Along each lower inside edge of a tracked vehicle's welded tub runs a beam that backs up five suspension pivots. It lies on the 2 mm floor, against a 4 mm side plate. Measured rearward from the first pivot's axis, the pivot sockets cross it at 0, 52, 324, 596 and 868 mm, all 20 mm above the floor; each is a round steel piece 27.8 mm across, welded in. Two 40 mm square cross members join it at 282 and 632 mm, with their lengths cut to suit. A knock on a wheel twists one socket with 157 N m about the beam's long axis. The floor is free from 105 mm ahead of the first pivot to 910 mm behind it. The tub is painted after welding, and 80 beams are needed a year.

A socket that is twisted needs two supports well apart, and a solid bar or an angle gives that only with much more weight or welding. Box tube, 40 x 40 x 2 mm in S235, has its two upright walls 38 mm apart. The 157 N m become a pair of 4.1 kN, which press on a 28 mm hole in a 2 mm wall with about 74 MPa.

The 40 mm size also puts the pivots at mid-height, 20 mm above the floor, and matches the cross members, so those joints are plain butts. The holes leave 6 mm above and below and stay within the flat of the wall, clear of its 4 mm corners.

The tube is sawn to 925 mm, which leaves 28 mm ahead of the first pivot's axis and 29 mm behind the last. Five 28 mm holes go through both walls in one setting, so that each socket slides straight in with 0.2 mm of play and can be welded to the side plate and to the tube's far wall.

CAD program (CadQuery, mm):

```python
"""Beam. X runs to the tail and Z up; the origin lies on the tube's middle line, 412 mm behind the first pivot's axis and 20 mm above the floor."""

import cadquery as cq

ROAD_FIRST = -522
ROAD_STEP = 272
ROAD_COUNT = 5
ROAD_X = [ROAD_FIRST + i * ROAD_STEP for i in range(ROAD_COUNT)]
TUBE, TUBE_T, TUBE_R = 40, 2, 4  # box tube: outside, wall and corner radius
BEAM_X = (-440, 485)
ARM_REACH = 110
PIVOT_D = 28


def holes(points, diameter, depth=6):
    """Holes along Y at each (x, z) point, depth to each side of the middle."""
    return cq.Workplane("XZ").pushPoints(points).circle(diameter / 2).extrude(depth, both=True)


def box_section(length, size=TUBE, wall=TUBE_T, radius=TUBE_R, x=0):
    plane = cq.Workplane("YZ", origin=(x, 0, 0))
    outside = plane.rect(size, size).extrude(length).edges("|X").fillet(radius)
    inside = plane.rect(size - 2 * wall, size - 2 * wall).extrude(length).edges("|X").fillet(radius - wall)
    return outside.cut(inside)


STATIONS = [(ROAD_X[i] - way * ARM_REACH, way) for i, way in enumerate((-1, 1, 1, 1, 1))]  # pivot, and the way to its wheel

beam = box_section(BEAM_X[1] - BEAM_X[0], x=BEAM_X[0])
beam = beam.cut(holes([(x, 0) for x, _ in STATIONS], PIVOT_D, TUBE))

result = beam
```
